- Half of a split clamp that holds 22 mm carbon tubes in a camera gimbal and its landing legs. One design must serve 37 places a craft, 3,700 a year.
- Datum: the tube's axis. The mating half closes from the opposite side with two M3 screws, 31 mm apart, square to the tube; they must turn freely in this half.
- In some places the clamp sits between two plates 28 mm apart, with the tube midway and parallel to them.
- In others it stands on a plate that the tube crosses at right angles. Screws come through that plate on a 22 mm square about the axis, two to each half that is screwed down.
- Worst load: a leg in a hard landing presses its tube into one half with 1,030 N, towards the plate behind.
- Thin tube walls must not be crushed at a point.

Two ways of mounting set the shape. For the plates 28 mm apart, the flat back lies 14 mm from the axis. For the plate across the tube, two M3 threads run through the half parallel to the tube, at 11 mm to each side and 11 mm up.

I mill it from 6061 plate and anodise it. A year's halves would make only some 22 m of extruded bar, too little for a die.

It is 38 mm wide and 6 mm long. The bore matches the tube's 22 mm, so the grip is spread round the wall, and 0.25 mm is left off each half's joint face so that the screws close on the tube. The cross holes are 3.2 mm, plain. The landing load goes straight through to the plate: 1,030 N over 22 x 6 mm is 8 MPa. Behind the bore 3 mm of metal remains.

CAD program (CadQuery, mm):

```python
"""Gimbal clamp."""

import cadquery as cq

TUBE_D = 22
M3 = 3
M3_CLOSE = 3.2
CLAMP_T, CLAMP_GAP, CLAMP_CORNER = 6, 0.5, 1
CLAMP_W, CLAMP_H, CLAMP_PITCH = 38, 28, 31
CLAMP_FACE = 22  # square of tapped holes by which a clamp stands on a plate

width = CLAMP_W
back = CLAMP_H / 2
pitch = CLAMP_PITCH
hole = M3_CLOSE

half = (
    cq.Workplane("XY")
    .center(0, (CLAMP_GAP / 2 + back) / 2)
    .rect(width, back - CLAMP_GAP / 2)
    .extrude(CLAMP_T / 2, both=True)
    .edges("|Z and >Y")
    .fillet(CLAMP_CORNER)
)

bore = cq.Workplane("XY").circle(TUBE_D / 2).extrude(CLAMP_T, both=True)
face_holes = (
    cq.Workplane("XY")
    .pushPoints([(-CLAMP_FACE / 2, CLAMP_FACE / 2), (CLAMP_FACE / 2, CLAMP_FACE / 2)])
    .circle(M3 / 2)
    .extrude(CLAMP_T, both=True)
)
screw_holes = (
    cq.Workplane("XZ")
    .pushPoints([(-pitch / 2, 0), (pitch / 2, 0)])
    .circle(hole / 2)
    .extrude(CLAMP_H, both=True)
)

result = half.cut(bore).cut(face_holes).cut(screw_holes)
```
